Inside a surgical saw, a motor at 200 rev/s must push a fork from side to side by 0.6 mm each way. This part joins the motor shaft to the roller that does it. Positions run from the motor's front face.

- Motor shaft: 4 mm, 17 mm long, with a flat 1.5 mm from its axis, from 8 mm to its end.
- Nothing but the motor shaft may turn below 6 mm; the motor's fixed thread ends at 5 mm.
- Support bearing: 6 x 13 x 5 mm, from 64 to 69 mm, fitted from the front after the crank is in place.
- Roller bearing: 4 x 13 x 5 mm, from 70.5 to 75.5 mm, with its axis 0.6 mm off the motor's.
- The surrounding bore is 11.5 mm.
- Side force at the roller: 143 N, reversing every turn.
- Steam at 134 °C; 100 a year.

The support bearing has to slide on over the roller's pin. The 2.2 mm radius of the pin's shoulder plus the 0.6 mm throw is 2.8 mm, inside the 3 mm radius of the bearing's seat, so crank and pin can be one piece. It is turned from 420 stainless, with the pin cut in a second, offset chucking, then hardened and ground.

The roller overhangs the support bearing by 6.5 mm between centres. Bending is 143 x 6.5 / 21.2 = 44 MPa at the 6 mm seat. Where the 4 mm pin begins, it is 143 x 2.5 / 6.3 = 57 MPa. Both are low for hardened steel under reversing load.

The body is 10 mm across, which leaves 0.75 mm to the surrounding bore. It steps down to 8 mm just behind the bearing and so touches only the inner ring. An 11 mm deep bore takes the motor shaft, and one M3 set screw bears on its flat.

There is no counterweight. Pin and roller weigh about 3.5 g, so at this throw they pull with only some 3 N.

CAD program (CadQuery, mm):

```python
"""Saw crank. z runs from the motor toward the roller; the motor's front face is at z = 26."""

import cadquery as cq

SPINDLE_FIT = 0.003  # on the radius of a k5 seat up to 6 across
LEAD = 0.4  # lead-in chamfer
BALL_BEARINGS = {624: (2, 6.5, 5), 686: (3, 6.5, 5), 6700: (5, 7.5, 4), 6701: (6, 9, 4), 6801: (6, 10.5, 5), 6802: (7.5, 12, 5),
                 6803: (8.5, 13, 5), 6804: (10, 16, 7), 6805: (12.5, 18.5, 7), 6806: (15, 21, 7)}  # inner radius, outer radius, width
NECK_TOP = 26
NECK_TIP = 96
MOTOR_SHAFT = 2
CRANK_SCREW_Z = 38
CRANK_END, CRANK_THROW, FORK_LEVER = 96, 0.6, 17  # the blade swings 2 degrees each way
CRANK_PIN, _, ROLLER_WIDTH = BALL_BEARINGS[624]  # the crowned bearing that drives the fork
BLADE_Y = 116
ROLLER_Z = BLADE_Y - FORK_LEVER - ROLLER_WIDTH / 2


start = NECK_TOP + 7
crank = (
    cq.Workplane("XZ")
    .polyline([
        (MOTOR_SHAFT, start), (5 - LEAD, start), (5, start + LEAD), (5, NECK_TIP - 7), (4, NECK_TIP - 6),
        (3 + SPINDLE_FIT, NECK_TIP - 6), (3 + SPINDLE_FIT, CRANK_END), (0, CRANK_END),
        (0, start + 12.6), (1.9, start + 11.5), (1.9, start + 11), (MOTOR_SHAFT, start + 11),
    ])
    .close()
    .revolve(360, (0, 0), (0, 1))
)
pin = (
    cq.Workplane("XZ", origin=(CRANK_THROW, 0, 0))
    .polyline([
        (0, CRANK_END), (CRANK_PIN + 0.2, CRANK_END), (CRANK_PIN + 0.2, ROLLER_Z), (CRANK_PIN + SPINDLE_FIT, ROLLER_Z),
        (CRANK_PIN + SPINDLE_FIT, ROLLER_Z + ROLLER_WIDTH - 0.1), (CRANK_PIN + SPINDLE_FIT - 0.1, ROLLER_Z + ROLLER_WIDTH),
        (0, ROLLER_Z + ROLLER_WIDTH),
    ])
    .close()
    .revolve(360, (0, 0), (0, 1))
)
screw_hole = cq.Workplane("YZ", origin=(5, 0, CRANK_SCREW_Z)).circle(3 / 2).extrude(-4)

result = crank.union(pin).cut(screw_hole)
```
